Each wheel axle of our robot is driven by a motor through a toothed belt, and you're designing the driven wheel of that belt drive. There are four to a robot, 200 a year.

The belt is HTD 5M, 15 mm wide. The motor end has 20 teeth, and the axle must turn at 5/7 of the motor's speed. The axle is 15 mm in diameter with a 5 mm wide parallel key that stands 2 mm proud; about 14 mm of the key's straight flank lies within this part. Separate side plates, 58 mm across, sit against both faces and guide the belt, and the space between them is 16 mm. The axle carries 4.7 N m continuously and 8.6 N m at peak, in both directions. Dry rooms, some dust.

A ratio of 5/7 from 20 teeth means 28 teeth, with a pitch radius of 28 x 5/2π = 22.3 mm. At peak the belt pulls 8,600/22.3 = 386 N.

HTD 5M pulley bar is a stock product in 6061, so the teeth need no cutting. I cut it to 16 mm, the full space between the side plates, which gives the belt 1 mm of room. The plates do the guiding, so there are no flanges.

The bore is reamed to 15.02 mm, a close sliding fit that keeps the teeth concentric, and has 0.5 mm lead-ins. A broached keyway 5.02 mm wide takes the torque. At peak the key pushes with 8,600/7.5 = 1,150 N on 2 x 14 mm, or 41 MPa, far below the alloy's yield. About 9.7 mm of metal remains between keyway and tooth root. Anodising gives the teeth a harder surface against dust. The bore and keyway are plugged for it: a hard coat of 25 µm grows about half its thickness outward, which would narrow each by 0.025 mm, more than the 0.02 mm of play on axle and key.

CAD program (CadQuery, mm):

```python
"""Axle pulley."""

import math
import cadquery as cq

AXLE_D = 15
KEY_W = 5
KEYWAY_R = 9.8
PITCH, PITCH_LINE, GROOVE_R, GROOVE_DEPTH, GROOVE_FLANK, TOOTH_TIP_R = 5, 0.57, 1.6, 2.2, 6, 0.5
AXLE_TEETH = 28
LANE_W = 16
LEAD_IN = 0.5

PULLEY_BORE = AXLE_D + 0.02


def tip_radius(teeth):
    return teeth * PITCH / (2 * math.pi) - PITCH_LINE


def polar(r, angle):
    return r * math.cos(math.radians(angle)), r * math.sin(math.radians(angle))


def toothed_bar(teeth, length):
    """Stock HTD 5M pulley bar: round-bottomed grooves whose flanks open toward rounded tips."""
    tip, flank = tip_radius(teeth), math.radians(GROOVE_FLANK)
    root = tip - GROOVE_DEPTH
    apex = root + GROOVE_R - GROOVE_R / math.sin(flank)
    mouth = GROOVE_FLANK - math.degrees(math.asin(apex * math.sin(flank) / tip))

    # where the round bottom runs into the flanks
    x, y = root + GROOVE_R - GROOVE_R * math.sin(flank), GROOVE_R * math.cos(flank)
    low, side = math.hypot(x, y), math.degrees(math.atan2(y, x))

    section = cq.Workplane("XY").moveTo(*polar(tip, -mouth))
    for k in range(teeth):
        angle = 360 * k / teeth
        if k:
            section = section.lineTo(*polar(tip, angle - mouth))
        section = (
            section.lineTo(*polar(low, angle - side))
            .threePointArc(polar(root, angle), polar(low, angle + side))
            .lineTo(*polar(tip, angle + mouth))
        )
    return (
        section.close()
        .extrude(length)
        .edges("|Z")
        .filter(lambda e: math.hypot(e.Center().x, e.Center().y) > tip - 0.1)
        .fillet(TOOTH_TIP_R)
    )


def keyed_bore(d, length, key, reach):
    r = d / 2
    bore = (
        cq.Workplane("XZ")
        .polyline([(0, 0), (r + LEAD_IN, 0), (r, LEAD_IN), (r, length - LEAD_IN), (r + LEAD_IN, length), (0, length)])
        .close()
        .revolve(360, (0, 0), (0, 1))
    )
    keyway = cq.Workplane("XY").box(reach, key, length, centered=(False, True, False))
    return bore.union(keyway)


KEYWAY_W = KEY_W + 0.02

result = toothed_bar(AXLE_TEETH, LANE_W).cut(keyed_bore(PULLEY_BORE, LANE_W, KEYWAY_W, KEYWAY_R))
```
